Inside a valve actuator's greased gearbox, at 0 to 50 °C, a double gear on a fixed 3 mm pin turns at 31 rpm and passes on 0.05 Nm in use, or 0.16 Nm when the motor stalls at an end stop. Heights count from the post it rests on; a plate covers the pin at 19.6 mm. An 18-tooth pinion, 18.9 mm away and from 0 to 8 mm high, drives it, and it drives a 40-tooth wheel, 16.5 mm away and from 3.5 to 7 mm, all in module 0.6 with pinions shifted +0.3 and wheels -0.3. It must miss a 7 mm clip at 2.9 mm on the driven wheel's 4 mm shaft, and a 29.6 mm wheel above the driving pinion, from 8 to 11 mm; yearly need 50,000.

The spacings give 2 × 18.9 / 0.6 - 18 = 45 teeth for the wheel and 2 × 16.5 / 0.6 - 40 = 15 for the pinion. Moulded acetal makes both in one piece and runs on the steel pin without a bush.

At stall the pinion's teeth see 0.16 Nm / 4.5 mm = 36 N. With a form factor of 0.35 that is 36 / (3.5 × 0.6 × 0.35) = 49 MPa. Acetal stands this briefly, and normal running takes about a third.

The neighbours set the levels. The wheel lies at the bottom and is only 2.2 mm thick, so it passes 0.7 mm under the clip. The pinion stops at 7.5 mm, below the large wheel beside it, and only a slim hub of about 6 mm goes on past that wheel. The hub reaches to 0.4 mm under the plate and keeps the gear down.

Only the lowest 7.5 mm of the bore, under the teeth, fits the pin, with 0.15 mm of play. Above that it widens, so the core pulls out easily.

CAD program (CadQuery, mm):

```python
"""Slow gear."""

from math import acos, cos, pi, radians, sin, tan
import cadquery as cq

REST = 86.5
PLATE_Z = 106.1
PIN_D = 3
HUB_D = 6
GEAR_PLAY = 0.15
GEAR_LAND = 7.5
SLOW_WHEEL = (0, 2.2)
SHIFT, BACKLASH = 0.3, 0.18  # in modules
MESHES = [(0.8, 14, 54, 127), (0.6, 15, 40, 55), (0.6, 18, 45, 57), (0.6, 18, 48, 58), (0.6, 18, 48, 84), (0.5, 14, 50, 170)]


def turned(profile):
    """A profile of (diameter, z), revolved about the Z axis."""
    corners = [(0, profile[0][1]), *[(d / 2, z) for d, z in profile], (0, profile[-1][1])]
    return cq.Workplane("XZ").polyline(corners).close().revolve(360, (0, 0, 0), (0, 1, 0))


def teeth(module, count, shift, phase, z0, z1):
    """Spur teeth of 20 degrees; one points along phase. Each flank is an arc through three points of the involute"""
    pitch, pressure = module * count / 2, radians(20)
    base, root, tip = pitch * cos(pressure), pitch + module * (shift - 1.3), pitch + module * (shift + 1)
    foot = max(base, root + 0.2 * module)
    middle = (foot + tip) / 2

    def point(radius, tooth, side, flare=0):
        roll = acos(min(base / radius, 1))
        half = (pi / 2 + 2 * shift * tan(pressure) - BACKLASH / 2) / count + tan(pressure) - pressure - tan(roll) + roll
        angle = radians(phase) + 2 * pi * tooth / count + side * (half + flare / radius)
        return radius * cos(angle), radius * sin(angle)

    profile = cq.Workplane("XY", origin=(0, 0, z0)).moveTo(*point(foot, 0, -1))
    for k in range(count):
        profile = (
            profile.threePointArc(point(middle, k, -1), point(tip, k, -1))
            .lineTo(*point(tip, k, 1))
            .threePointArc(point(middle, k, 1), point(foot, k, 1))
            .lineTo(*point(root, k, 1, 0.1 * module))
            .lineTo(*point(root, k + 1, -1, 0.1 * module))
            .lineTo(*point(foot, k + 1, -1))
        )
    return profile.close().extrude(z1 - z0)


def wheel(mesh, z0, z1):
    module, _, count, bearing = mesh
    return teeth(module, count, -SHIFT, bearing, z0, z1)


def pinion(mesh, z0, z1):
    module, count, _, bearing = mesh
    return teeth(module, count, SHIFT, bearing + 180 + 180 / count, z0, z1)


GEAR_TOP = PLATE_Z - 0.4


def bearing_bore(pin_d, length):
    """A straight land from the lower end, relieved and drafted toward the upper end."""
    d = pin_d + GEAR_PLAY
    return turned([(d, 0), (d, GEAR_LAND), (d + 0.3, GEAR_LAND), (d + 0.6, length)])


stage = 1
pinion_span = (SLOW_WHEEL[1], 7.5)
wheel_span = SLOW_WHEEL
length = GEAR_TOP - REST

hub_foot_d = HUB_D + 2 * (length - wheel_span[1]) * tan(radians(0.7))
hub = turned([(hub_foot_d, wheel_span[1]), (HUB_D, length)])

result = (
    wheel(MESHES[stage + 1], *wheel_span)
    .union(pinion(MESHES[stage], *pinion_span))
    .union(hub)
    .cut(bearing_bore(PIN_D, length))
)
```
